In a gas regulator this piece closes a 4.2 mm plastic seat from below, against up to 34.5 bar, and opens 0.3 mm when a diaphragm above pushes it down, to pass 200 standard l/min of nitrogen from an 8 bar supply. Heights over the body's run axis place its neighbours: a 4 mm guide hole from -8 to -3 mm, an 8 mm well from there to 13.5 mm, a holder bore of 7.2 mm up to the seat's lower edge at 21 mm, a 4.5 mm outlet bore above the seat, and the diaphragm's underside at 29.5 mm. The closing spring, 4.3 mm inside and 6.7 mm outside, stands on the well's floor, is 17.2 mm long when free and gives 48 N at 15 mm; 3,000 pieces a year are dropped in on top of the free spring, and work in oxygen too, from -40 to 70 °C.

Everything here lies on one axis, so I turn the poppet from 316 bar and mill four flats on its head. It is passivated and degreased for oxygen.

A 120° cone meets the seat's edge and centres itself there. At 0.3 mm lift it opens π x 4.07 x 0.3 x sin 60° = 3.3 mm². At about 12 l/min of nitrogen per mm² and bar absolute, 9 bar and a flow factor of 0.7 give about 250 l/min.

The head is 7.1 mm across its corners and runs in the 7.2 mm bore. Its 5.5 mm flats leave about 11 mm² for gas, three times the open seat. The 3.85 mm tail runs through the spring into the guide hole, so two guides hold it upright. On the free spring it stands 2.2 mm higher, with the tail already 1.8 mm in its hole.

The 2 mm pin meets the diaphragm with 48 + 48 N on a 1.4 mm tip face, or 62 MPa.

The part in CadQuery (millimetres):

```python
"""Poppet. z = 0 is the circle where its cone meets the seat."""

import math
import cadquery as cq

EDGE = 0.3  # broken edges
BOWL_TOP = 30.5
PLUG_THREAD = 16
DIAPHRAGM_Z = BOWL_TOP - 1
GUIDE_D = 4
HOLDER_Z = 13.5
HOLDER_H = 10
HOLDER_BORE = 7.2
SEAT_T = 2.54
SEAT_BORE = 4.2
SEAT_NIP = 0.08
LEDGE_AT = HOLDER_H - SEAT_T + SEAT_NIP
SEAT_Z = HOLDER_Z + LEDGE_AT - SEAT_NIP / 2
POPPET_D, POPPET_AF, POPPET_HEAD_L = HOLDER_BORE - 0.1, 5.5, 9  # the corners of its square head run in the holder
PIN_D, TAIL_D, TAIL_Z = 2, GUIDE_D - 0.15, -7
POPPET_RISE = math.tan(math.radians(30)) / 2  # of its 120° cone, for each mm of diameter
POPPET_TAIL = [(TAIL_D - 1, TAIL_Z - SEAT_Z), (TAIL_D, TAIL_Z - SEAT_Z + 0.5), (TAIL_D, -POPPET_HEAD_L),
               (POPPET_D, -POPPET_HEAD_L), (POPPET_D, (SEAT_BORE - POPPET_D) * POPPET_RISE)]
POPPET_TIP = [(PIN_D - 2 * EDGE, DIAPHRAGM_Z - SEAT_Z), (PIN_D, DIAPHRAGM_Z - SEAT_Z - EDGE),
              (PIN_D, (SEAT_BORE - PIN_D) * POPPET_RISE), POPPET_TAIL[-1]]


def half(section):
    """The half outline between a section and the Z axis."""
    points = [(0, section[0][1]), *section, (0, section[-1][1])]
    return cq.Workplane("XZ").polyline([(d / 2, z) for d, z in points]).close()


def waste_round(sides, af, z):
    """What is milled off a plug above z to leave its flats."""
    return (
        cq.Workplane("XY", origin=(0, 0, z))
        .circle(PLUG_THREAD)
        .polygon(sides, af / math.cos(math.pi / sides))
        .extrude(PLUG_THREAD)
    )


poppet = (
    half(POPPET_TAIL[:-1] + POPPET_TIP[::-1])
    .revolve(360, (0, 0, 0), (0, 1, 0))
    .cut(waste_round(4, POPPET_AF, -POPPET_HEAD_L))
)

result = poppet
```
